A servo motor drives the bend axis of a welding robot's wrist through this gear, at up to 3,100 rpm and 29 N m, with frequent reversals in grease. Measured from the shoulder of the motor's shaft, the mating wheel (57 teeth, module 2) has its teeth from 36 to 52 mm, and its axis is 104 mm away. The shaft is 22 mm thick, carries an 8 mm key, ends at 47 mm and has an M8 thread in its end. Each of the 400 robots built a year needs one.

At module 2, a centre distance of 104 asks for 104 teeth in all, so this gear has 47, with a pitch circle of 94. The tooth force is 29 / 0.047 = 620 N over 16 mm of face, which is light. Speed is the harder demand: π × 0.094 × 52 = 15 m/s. The gear is therefore hobbed from 16MnCr5, case-hardened, and ground on bore and flanks.

The teeth stand well away from the motor, so a slim hub of 38 reaches back 36 mm to the shaft's shoulder. At the keyway's corners its wall is still 4.1. The whole gear is 52 long, 5 more than the shaft, so a washer under the end screw presses on the gear and not on the shaft. It clamps the hub against the shoulder, and the key doesn't rock when the motor reverses. The bore has 0.01 of play.

The part in CadQuery (millimetres):

```python
"""Bend pinion."""

import math
import cadquery as cq

EDGE = 0.5
SMALL_SNUG = 0.01
BACKLASH = 0.16
MOTOR_SHAFT, MOTOR_SHOULDER, MOTOR_KEY, MOTOR_HUB = 22, 8, (8, 3.3), 52
MOTOR_X = 154
WRIST_MODULE, GEAR_WIDE = 2, 16
J5_PINION, J5_X, J5_HUB = 47, 198, 38


def tip(module, count):
    return module * (count + 2)


def gap_flank(module, count, backlash):
    """(radius, half angle of the gap) at four places up a 20 degree involute flank, from the root to past the tip."""
    pitch, angle = module * count / 2, math.radians(20)
    base, root = pitch * math.cos(angle), pitch - 1.25 * module
    involute = lambda a: math.tan(a) - a
    half = lambda r: (math.pi * module / 2 + backlash) / (2 * pitch) - involute(angle) + involute(math.acos(min(base / r, 1)))
    start = max(base, root + 0.1 * module)
    return [(r, half(r)) for r in (root, start, (start + pitch + module) / 2, pitch + 1.05 * module)]


def hob(blank, module, count, start, end):
    """Cuts spur teeth about z; one tooth stands on +x."""
    left, right = ([(r * math.cos(a), k * r * math.sin(a)) for r, a in gap_flank(module, count, BACKLASH)] for k in (1, -1))
    slot = (
        cq.Workplane("XY", origin=(0, 0, start - 0.2))
        .moveTo(*left[0])
        .lineTo(*left[1])
        .threePointArc(left[2], left[3])
        .lineTo(left[3][0] + module, 0)
        .lineTo(*right[3])
        .threePointArc(right[2], right[1])
        .lineTo(*right[0])
        .close()
        .extrude(end - start + 0.4)
        .val()
    )
    slots = (
        cq.Workplane("XY")
        .polarArray(0, 180 / count, 360, count)
        .eachpoint(lambda place: slot.moved(place))
    )
    return blank.cut(slots)


def pinion(count, x, hub):
    """Blank, teeth and keyway of a wrist motor's pinion. Its hub reaches from the motor's shoulder to the end washer."""
    start = x - MOTOR_X - MOTOR_SHOULDER
    end = start + GEAR_WIDE
    inside, outside = hub / 2, tip(WRIST_MODULE, count) / 2
    bore = (MOTOR_SHAFT + SMALL_SNUG) / 2
    blank = (
        cq.Workplane("XZ")
        .polyline([
            (inside - EDGE, 0),
            (inside, EDGE),
            (inside, start),
            (outside - EDGE, start),
            (outside, start + EDGE),
            (outside, end - EDGE),
            (outside - EDGE, end),
            (bore + EDGE, MOTOR_HUB),
            (bore, MOTOR_HUB - EDGE),
            (bore, EDGE),
            (bore + EDGE, 0),
        ])
        .close()
        .revolve(360, (0, 0, 0), (0, 1, 0))
    )
    wide, high = MOTOR_KEY
    keyway = cq.Workplane("XY").box(MOTOR_SHAFT / 2 + high, wide, end, centered=(False, True, False))
    return hob(blank, WRIST_MODULE, count, start, end).cut(keyway)


result = pinion(J5_PINION, J5_X, J5_HUB)
```
